- Covers the belt drive on the side of a robot's forearm, close to where people load work.
- Datum: wrist axis on the forearm's flat side face; x runs toward the elbow, y across.
- Side face: round nose of radius 44 mm about the axis, widening to 96 mm at its straight end at x = 185, where the corners have a radius of 20 mm.
- M3 threads at x = −39.5, y = 0; x = 57, y = ±37; x = 172, y = ±37.
- Beneath it lies a belt guard with an open coil of motor leads, 61 mm across on the wrist axis, its rim 18.3 mm above the face. The cover has to keep the leads in.
- Outside, cable clamps with M3 screws are wanted at x = 102, y = ±33.
- IP40; 150 a year.

The open coil fixes the height. Its rim is at 18.3 mm; I put the ceiling at 18.5, so that no lead can climb out, and add a 2.5 mm wall. That makes 21 mm. The gap over the rim is only 0.2 mm, and sintering holds about 0.3, so a cover can touch the rim before it sits on the face. A higher ceiling is no cure. The belt guard can be as far off, so a ceiling that never touches needs a gap of 0.6 mm, which could grow to 1.2; the leads are bunches of loose cores, the thinnest 0.8 mm across, and one could slip out. From 0.2 mm the gap grows to 0.8 at most, which that core just fills, with nothing to spare. So I keep the ceiling low: each cover is tried on without screws, and its ceiling sanded where it touches.

In plan the cover follows the side face exactly. A 4 mm upright skirt turns into an elliptical curve that meets the flat top 13 mm in, so the outline has no sharp edge for a hand or a passing cable. The curve starts to fall at about the coil's rim.

Five bosses, 10 mm thick, take the M3 screws. The heads bear 6 mm above the face, well below the surface, and the screws stay short. Two round pads, 10 mm across and 1.5 mm proud, carry the threads for the cable clamps; the threads are blind, so they open no way inside. The pads' rims are rounded by 0.5 mm. The screw holes break out through the curve with sharp rims, which are rounded by hand to about 0.5 mm before painting. At the nose the outer wall of a closed hole would thin to nothing 10.7 mm above the face. Taken down level with the screw's head, at 9 mm, it would still be only 0.6 mm thick, and could break off sharp. So a slot 6 mm wide opens this hole to the front, down to the head's seat. The head shows there, but stays about 1 mm behind the curve. The slot's rims are rounded by hand like those of the holes.

Sintering in nylon powder makes the curved shell and its bosses without a mould, and paint closes the surface.

CAD program (FreeCAD, mm):

```python
"""Forearm cover. Lies on z = 0, with x toward the elbow and y across the forearm. The wrist axis is at x = -335, y = 50."""

import math
import FreeCAD as App
import Part
from FreeCAD import Vector

ELBOW_OFFSET = 50
FOREARM = 335
COVER_WALL = 2.5
CLEAR = {2: 2.4, 2.5: 2.9, 3: 3.4, 4: 4.5, 5: 5.5, 6: 6.6, 8: 9}
HEAD = {2: 3.8, 2.5: 4.5, 3: 5.5, 4: 7, 5: 8.5, 8: 13}
NOSE_R = 44
SIDE_END = -150
SIDE_HALF = 48
FOREARM_SCREWS = [(-FOREARM - 39.5, 0), (-278, 37), (-278, -37), (-163, 37), (-163, -37)]  # x from the program's origin, y from the wrist axis
FOREARM_STUDS, FOREARM_COVER_HIGH = [(-233, 33), (-233, -33)], 21


def outline(circles, inset=0, z=0):
    """The wire at height z of a band that runs anticlockwise round circles (x, y, radius)."""
    rounds = [(Vector(x, y, z), r - inset) for x, y, r in circles]
    normals = []
    for (a, ra), (b, rb) in zip(rounds, rounds[1:] + rounds[:1]):
        normals.append(math.atan2((b - a).y, (b - a).x) - math.acos((ra - rb) / (b - a).Length))

    def on(k, angle):
        centre, r = rounds[k]
        return centre + Vector(r * math.cos(angle), r * math.sin(angle), 0)

    edges = []
    for k in range(len(rounds)):
        come, go = normals[k - 1], normals[k]
        sweep = (go - come) % math.tau
        edges.append(Part.Arc(on(k, come), on(k, come + sweep / 2), on(k, go)).toShape())
        edges.append(Part.LineSegment(on(k, go), on((k + 1) % len(rounds), go)).toShape())
    return Part.Wire(edges)


def slab(wire, height):
    """Extrudes the inside of a flat wire upward."""
    return Part.Face(wire).extrude(Vector(0, 0, height))


def rods(d, a, b, at):
    """Upright cylinders from z = a to z = b."""
    return [Part.makeCylinder(d / 2, b - a, Vector(x, y, a)) for x, y in at]


def crown(circles, high, skirt, edge, wall=0):
    """A cover's body on z = 0: a skirt, then the first 80 degrees of a quarter ellipse "edge" wide, up to a flat top. With wall: the room inside."""
    bottom = -1 if wall else 0
    body = slab(outline(circles, wall, bottom), skirt - bottom)
    angles = [math.radians(a) for a in (0, 16, 32, 48, 64, 80)]
    rise = (high - wall - skirt) / math.sin(angles[-1])
    sections = [outline(circles, wall + (edge - wall) * (1 - math.cos(a)), skirt + rise * math.sin(a)) for a in angles]
    return body.fuse(Part.makeLoft(sections, True, False, False, 8))


def shell_cover(circles, high, skirt, edge, screws, screw, grip, pads=()):
    """Builds a crowned cover with sunk screws on bosses. pads: (diameter, height, place) of what stands on it."""
    room = crown(circles, high, skirt, edge, COVER_WALL)
    room = room.cut(rods(HEAD[screw] + 4.5, -2, high, screws))
    body = crown(circles, high, skirt, edge)
    for d, top, place in pads:
        body = body.fuse(rods(d, skirt + 1, top, [place])[0])
    body = body.cut(room)
    body = body.cut(rods(CLEAR[screw], 0, grip, screws))
    return body.cut(rods(HEAD[screw] + 1, grip, high + 5, screws))


J5_AXIS = (-FOREARM, ELBOW_OFFSET)
SIDE_PLATE = [(*J5_AXIS, NOSE_R), (SIDE_END - 20, ELBOW_OFFSET - SIDE_HALF + 20, 20), (SIDE_END - 20, ELBOW_OFFSET + SIDE_HALF - 20, 20)]
FOREARM_COVER_SCREWS = [(x, ELBOW_OFFSET + z) for x, z in FOREARM_SCREWS]

studs = [(x, ELBOW_OFFSET + z) for x, z in FOREARM_STUDS]
pad_top = FOREARM_COVER_HIGH + 1.5
cover = shell_cover(SIDE_PLATE, FOREARM_COVER_HIGH, 4, 16, FOREARM_COVER_SCREWS, 3, 6, [(10, pad_top, at) for at in studs])
rims = [e for e in cover.Edges if e.CenterOfMass.z > pad_top - 0.01]
cover = cover.makeFillet(0.5, rims)  # the pads' rims; those of the screw holes and the slot are rounded by hand before painting
# A slot opens the nose's screw hole to the front, down to the head's seat, where its outer wall would thin to nothing
nose_x, nose_y = FOREARM_COVER_SCREWS[0]
cover = cover.cut(slab(outline([(nose_x, nose_y, 3), (nose_x - 10, nose_y, 3)], z=6), FOREARM_COVER_HIGH - 6))
cover = cover.cut(rods(3, FOREARM_COVER_HIGH - 1.5, FOREARM_COVER_HIGH + 2, studs))  # for cable clamps

result = cover.removeSplitter()
Part.show(result)
```
